Two per robot, 20 a year. It is one side of the trunk and cools three motor drivers. Datum: middle of the foot edge on the outer face; y rearward, z up, mm. The right plate is the same piece turned half a turn, so its y points forward.

M5 screws enter from the floor plate at y ±53 and from the top plate (z 300, 350 N) at y ±40; M4 from front and back frames (y ±59) at z 30, 154, 266. Two 4 mm battery shelves slide in at z 58 and 257.5, 1.8 past the inner face.

Driver boards: centres z 84, 147, 210; M3 at y ±38.5, 7 below and 26 above centre; hot transistors along the lower row, 62 wide. Coolant: 6 mm copper tube, legs at y ±18 from z 50 to 217, joined by an arc; hoses below. The cables of a motor inside the trunk pass there too; 3 mm signal cables pass through at y −23, z 278.

Outside units (y; z): M4 ±35.5; 40, 254. M4 ±51; 132, 178, 282. M4 42; 9, 21. M3 −4, 28; 285.

The load is small: 350 N on the 600 mm² left beside the hose window is 0.6 MPa. Heat and screws decide the plate. I mill it from 6061, which conducts well, and anodise it.

It is 10 mm thick, so that an M5 thread in its edge keeps 2.5 mm of metal on each side. The copper tube lies in a U-shaped groove from the inner face, sunk 2 mm, so that the lower shelf passes over it. About 2 mm of metal remain between the groove and the outer face.

Each board stands on 3 mm bosses. Under its transistors a land rises 2.2 mm, which leaves 0.8 mm for a soft thermal pad. The land is 62 by 16 mm and crosses both legs of the tube.

The shelves run in grooves 2 mm deep and 4.2 mm high. A window of 58 by 44 mm at the foot lets the hoses reach the tube's ends. There is a second opening, 22 by 28 mm, near the top.

The part in CadQuery (millimetres):

```python
"""Side plate. The trunk's side, and the cold plate of three drivers.
Drawn as the left one, where it stands in the robot: x points outward, and the brief's datum lies at (57, 0, 718)."""

import math
import cadquery as cq

PELVIS_Z = 685  # a height above the ground, from which that of the plate's foot follows
PITCH = {4: 0.7, 5: 0.8}


def corners(x, y, at=(0, 0)):
    return [(at[0] + a * x / 2, at[1] + b * y / 2) for a in (-1, 1) for b in (-1, 1)]


PLATE = 10  # thickness of this plate, and of the floor and top plates
PULLEY_W = 11
PULLEY_GAP = 1
ANCHOR_Z = (721, 745)
PELVIS_TOP = PELVIS_Z + PLATE + PULLEY_W + 2 * PULLEY_GAP
FLOOR_Z = PELVIS_TOP + PLATE
TRUNK_W, TRUNK_D, TRUNK_TOP, FRAME = 114, 118, 1028, 5
SIDE_X = TRUNK_W / 2 - PLATE
DRIVER_Z = (802, 865, 928)
DRIVER_BOSS, PAD, PAD_GAP, PAD_Z = 3, (62, 16, 1), 0.8, -7  # the thermal pad lies under the transistors, between two screws
DRIVER_HOLES = [(x, y) for x in (-38.5, 38.5) for y in (PAD_Z, 26)]
GUARD_Z = (769, 961)
GUARD_FOOT = 16
GUARD_NOTCH = 58
TUBE_D = 6
TUBE_R = 18
TUBE_Z = (768, 935)
SHELF, BATTERY, BATTERY_Z = 4, (93, 117, 190), 780
FOAM_GAP = 5.5
SHELF_GROOVE = 2  # the shelves slide in grooves of the side plates
EAR_Y, BOX_EARS, SHROUD_EARS = 51, (850, 1005), (896, 1000)
TANK_AT = (12, 1003)

INNER_FACE = cq.Plane.named("YZ", (SIDE_X, 0, 0))
SIDE_FACE = cq.Plane.named("YZ", (TRUNK_W / 2, 0, 0))
FOOT_FACE = cq.Plane((SIDE_X + PLATE / 2, 0, FLOOR_Z), (1, 0, 0), (0, 0, -1))
TOP_FACE = cq.Plane.named("XY", (SIDE_X + PLATE / 2, 0, TRUNK_TOP - PLATE))
FRAME_FACE = cq.Plane.named("XZ", (0, -TRUNK_D / 2, 0))

# Blind holes: face, spots, m, grip, length of the screws
SIDE_FOOT_BOLTS = (FOOT_FACE, [(0, y) for y in (-53, 53)], 5, PLATE, 20)
SIDE_TOP_BOLTS = (TOP_FACE, [(0, y) for y in (-40, 40)], 5, PLATE - 5.2, 16)
FRAME_SIDE_BOLTS = (FRAME_FACE, [(SIDE_X + 5, z) for z in (748, 872, 984)], 4, FRAME, 12)

# Through holes: spots (y, z), m
DRIVER_BOLTS = ([(x, y + z) for z in DRIVER_Z for x, y in DRIVER_HOLES], 3)
GUARD_BOLTS = (corners(71, GUARD_Z[1] - GUARD_Z[0] + 2 * GUARD_FOOT - 10, (0, sum(GUARD_Z) / 2)), 4)
ANCHOR_BOLTS = ([(42, ANCHOR_Z[0] + 6), (42, ANCHOR_Z[1] - 6)], 4)
TANK_BOLTS = ([(TANK_AT[0] + y, TANK_AT[1]) for y in (-16, 16)], 3)
EAR_BOLTS = ([(y, z) for y in (-EAR_Y, EAR_Y) for z in (*BOX_EARS[:1], *SHROUD_EARS)], 4)


def block(x, y, z):
    """A box between the limits x, y and z."""
    return cq.Workplane("XY").box(x[1] - x[0], y[1] - y[0], z[1] - z[0], centered=False).translate((x[0], y[0], z[0]))


def tapped_holes(face, spots, m, grip, length):
    """At the major diameter; a blind one is tapped 1.5 pitches past the screw's tip and drilled 2 further."""
    pitch = PITCH[m]
    thread = math.ceil(2 * (length - grip + 1.5 * pitch)) / 2
    tapped = cq.Workplane(face).pushPoints(spots).circle(m / 2).extrude(-thread)
    drilled = cq.Workplane(face).pushPoints(spots).circle((m - pitch) / 2).extrude(-thread - 2 * pitch)
    return tapped.union(drilled)


def rounded(w, h, r, at, height):
    """A block with rounded corners on the outer face."""
    return cq.Workplane(SIDE_FACE).center(*at).rect(w, h).extrude(height).edges("|X").fillet(r)


TUBE_X = SIDE_X + SHELF_GROOVE + TUBE_D / 2  # it passes behind the lower shelf
GROOVE_W = TUBE_D + 0.06
SHELF_LEVELS = (BATTERY_Z - SHELF, BATTERY_Z + BATTERY[2] + FOAM_GAP)

part = block((SIDE_X, TRUNK_W / 2), (-TRUNK_D / 2, TRUNK_D / 2), (FLOOR_Z, TRUNK_TOP - PLATE))
part = part.union(cq.Workplane(SIDE_FACE).pushPoints(DRIVER_BOLTS[0]).circle(7 / 2).extrude(DRIVER_BOSS))
for z in DRIVER_Z:
    part = part.union(rounded(*PAD[:2], 3, (0, z + PAD_Z), DRIVER_BOSS - PAD_GAP))

tube_path = (
    cq.Workplane("YZ", origin=(TUBE_X, 0, 0))
    .moveTo(-TUBE_R, TUBE_Z[0])
    .lineTo(-TUBE_R, TUBE_Z[1])
    .threePointArc((0, TUBE_Z[1] + TUBE_R), (TUBE_R, TUBE_Z[1]))
    .lineTo(TUBE_R, TUBE_Z[0])
)
groove = (
    cq.Workplane("XY", origin=(TUBE_X, -TUBE_R, TUBE_Z[0]))
    .moveTo(-TUBE_D - SHELF_GROOVE, -GROOVE_W / 2)
    .lineTo(0, -GROOVE_W / 2)
    .threePointArc((GROOVE_W / 2, 0), (0, GROOVE_W / 2))
    .lineTo(-TUBE_D - SHELF_GROOVE, GROOVE_W / 2)
    .close()
    .sweep(tube_path)
)
part = part.cut(groove)
for z in SHELF_LEVELS:
    part = part.cut(block((SIDE_X, SIDE_X + SHELF_GROOVE), (-TRUNK_D / 2, TRUNK_D / 2), (z, z + SHELF + 0.2)))

part = part.cut(rounded(GUARD_NOTCH, 44, 7, (0, FLOOR_Z + 29), -PLATE))
part = part.cut(rounded(22, 28, 7, (-23, 996), -PLATE))

for spots, m in (DRIVER_BOLTS, TANK_BOLTS, EAR_BOLTS, GUARD_BOLTS, ANCHOR_BOLTS):
    part = part.cut(cq.Workplane(INNER_FACE).pushPoints(spots).circle(m / 2).extrude(PLATE + DRIVER_BOSS))
for bolts in (SIDE_FOOT_BOLTS, SIDE_TOP_BOLTS):
    part = part.cut(tapped_holes(*bolts))
frame_holes = tapped_holes(*FRAME_SIDE_BOLTS)
part = part.cut(frame_holes).cut(frame_holes.mirror("XZ"))

result = part
```
